We need the plate that surrounds the wafer carrier in a 200 mm CVD chamber and draws spent gas off evenly all round. Positions run from the chamber's axis, heights from the plate's seat.

- Seat: pocket 321 mm square, corners R25.5, 22 deep; rear corners cut at 45°, 176.5 from the axis. M4 threads at ±147, 84 behind the axis.
- Pumping channel below: from radius 139 out to a 312 mm square, front and sides only. It ends 72 behind the axis.
- Carrier: 244 across, 1.4 more in radius at 500 °C; rises to 9.
- Ceramic ring, carried by the plate: rim 303 across, from 17 to 21.7; neck 277 across, down to 14.
- Sight line from the front: 78.5 wide, from 8.5 to 13.5.
- Three screw heads, 7 across, rise to 1.6: radius 15 round a point 148 out, 45° right rear, one outermost.

A lid closes the pocket. Fluorine plasma cleans daily. 150 a year.

Even pumping asks for evenly spaced inlets, but the channel is missing at the rear. I use eight inlets, one every 45°. Six are 6 mm holes that slant down and outward into the channel. The rear two open into ducts 9 mm wide and 12 deep, which run round to 8 mm drains where the channel still exists. The ceramic ring roofs these ducts, so they are simply milled from above.

The bore is 250 mm: 3 mm of clearance round the cold carrier and 1.6 at 500 °C. A step 17 mm up carries the ring, and a ledge at 8 leaves 6 mm under its neck for the gas to reach the inlets.

At 21.7 mm thick, the plate stays 0.3 below the lid. The front is cut down to 4 mm for the view, and three recesses 2.5 deep clear the rising screw heads. It is milled from 6061-T6 and hard anodised against the fluorine.

CAD program (CadQuery, mm):

```python
"""Pumping plate. Eight inlets stand evenly round the wafer."""

from math import cos, radians, sin, sqrt
import cadquery as cq

CLEAR = {3: 3.4, 4: 4.5, 5: 5.5, 6: 6.6}
COUNTERBORE = {3: 6, 4: 8, 6: 11}
VIEW_BORE = (78.5, 5)
SKIRT_R = 139
PLATE_T = 21.7
PLATE_HALF = 160
PLATE_CUT = 176
PLATE_CORNER = 25
PLATE_BORE, PLATE_STEP_1, PLATE_STEP_2, PLATE_STEP_R = 250, 8, 17, 152
PLATE_HOLE_D, PLATE_HOLES = 6, [(22.5, 22.5), (67.5, 67.5), (112.5, 108)]  # inlet and outlet, degrees each way from the front
PLATE_DUCT, DUCT_R, DUCT_W, DUCT_Z, DUCT_MOUTH, DUCT_DRAIN = (157.5, 117), 146, 9, 5, 6, 8  # the same for the two rear inlets, which ducts lead to the channel
PLATE_RELIEF = (13, 2.5)  # for the three screw heads at the top of their travel: across, deep
PLATE_SCREWS, PLATE_SCREW_Z, PLATE_NOTCH_Z, PLATE_SIGHT_Z = [(-147, 84), (147, 84)], 12, 14, 4
PLATE_NOTCHES, PLATE_NOTCH_R, PLATE_NOTCH = 8, 145, (26, 22, 3.5)  # long, wide, corner
LIFT_R = 148
LIFT_ANGLES = (45, 135)
CAP_SCREW_R = 15


def polar(r, angle):
    return (r * cos(radians(angle)), r * sin(radians(angle)))


def level(z):
    """A horizontal workplane at a height."""
    return cq.Workplane("XY", origin=(0, 0, z))


def plate_blank():
    """The pumping plate's square, with its two rear corners cut off."""
    half = PLATE_HALF
    cut = PLATE_CUT * sqrt(2) - half
    return (
        level(0)
        .polyline([(-half, -half), (half, -half), (half, cut), (cut, half), (-cut, half), (-half, cut)])
        .close()
        .extrude(PLATE_T)
        .edges("|Z")
        .fillet(PLATE_CORNER)
    )


def plate_notches():
    long, wide, corner = PLATE_NOTCH
    return (
        level(PLATE_NOTCH_Z)
        .polarArray(PLATE_NOTCH_R, 180 / PLATE_NOTCHES, 360, PLATE_NOTCHES)
        .rect(long, wide)
        .extrude(PLATE_T - PLATE_NOTCH_Z)
        .edges("|Z")
        .fillet(corner)
    )


def plate_sight():
    """The cut-out that leaves the viewing slot a line of sight."""
    front, back = -PLATE_HALF - 10, -100
    return (
        level(PLATE_SIGHT_Z)
        .center(0, (front + back) / 2)
        .rect(VIEW_BORE[0], back - front)
        .extrude(PLATE_T - PLATE_SIGHT_Z)
    )


def pumping_holes():
    """Mouth, way and depth of the holes that slant down and outward into the channel."""
    holes = []
    for inlet, outlet in PLATE_HOLES:
        for s in (-1, 1):
            start = cq.Vector(*polar(SKIRT_R - 1, s * inlet - 90), PLATE_STEP_1 + 2.5)
            way = cq.Vector(*polar(SKIRT_R + 10, s * outlet - 90), 0) - start
            holes.append((start - way * 0.35, way.normalized(), 1.7 * way.Length))
    return holes


def plate_duct(inlet, outlet):
    """The channel is missing at the rear; these ducts, which the ceramic ring covers, pump the rear of the wafer."""
    a0, a1 = min(inlet, outlet), max(inlet, outlet)
    middle = (a0 + a1) / 2
    inner, outer = DUCT_R - DUCT_W / 2, DUCT_R + DUCT_W / 2
    (x0, y0), (x1, y1) = polar(DUCT_R, a0), polar(DUCT_R, a1)
    (dx0, dy0), (dx1, dy1) = polar(DUCT_W / 2, a0 - 90), polar(DUCT_W / 2, a1 + 90)
    return (
        level(DUCT_Z)
        .moveTo(*polar(outer, a0))
        .threePointArc(polar(outer, middle), polar(outer, a1))
        .threePointArc((x1 + dx1, y1 + dy1), polar(inner, a1))
        .threePointArc(polar(inner, middle), polar(inner, a0))
        .threePointArc((x0 + dx0, y0 + dy0), polar(outer, a0))
        .close()
        .extrude(PLATE_T - DUCT_Z)
    )


plate = (
    plate_blank()
    .cut(level(0).circle(PLATE_BORE / 2).extrude(PLATE_T))
    .cut(level(PLATE_STEP_1).circle(SKIRT_R).extrude(PLATE_T - PLATE_STEP_1))
    .cut(level(PLATE_STEP_2).circle(PLATE_STEP_R).extrude(PLATE_T - PLATE_STEP_2))
    .cut(plate_notches())
    .cut(plate_sight())
)

for mouth, way, depth in pumping_holes():
    plate = plate.cut(cq.Workplane(cq.Plane(origin=mouth, normal=way)).circle(PLATE_HOLE_D / 2).extrude(depth))

for side in (-1, 1):
    inlet, outlet = (side * angle - 90 for angle in PLATE_DUCT)
    mouth = SKIRT_R - DUCT_MOUTH
    entry = (
        cq.Workplane("XY")
        .box(DUCT_R - mouth, DUCT_MOUTH, PLATE_T - PLATE_STEP_1, centered=(False, True, False))
        .translate((mouth, 0, PLATE_STEP_1))
        .rotate((0, 0, 0), (0, 0, 1), inlet)
    )
    drain = level(0).pushPoints([polar(DUCT_R, outlet)]).circle(DUCT_DRAIN / 2).extrude(DUCT_Z)
    plate = plate.cut(plate_duct(inlet, outlet)).cut(entry).cut(drain)

relief = (
    level(0)
    .transformed(rotate=(0, 0, LIFT_ANGLES[0]))
    .center(LIFT_R, 0)
    .polarArray(CAP_SCREW_R, 0, 360, 3)
    .circle(PLATE_RELIEF[0] / 2)
    .extrude(PLATE_RELIEF[1])
)
plate = plate.cut(relief)

plate = (
    plate.copyWorkplane(level(PLATE_T))
    .pushPoints(PLATE_SCREWS)
    .cboreHole(CLEAR[4], COUNTERBORE[4], PLATE_T - PLATE_SCREW_Z)
)

result = plate
```
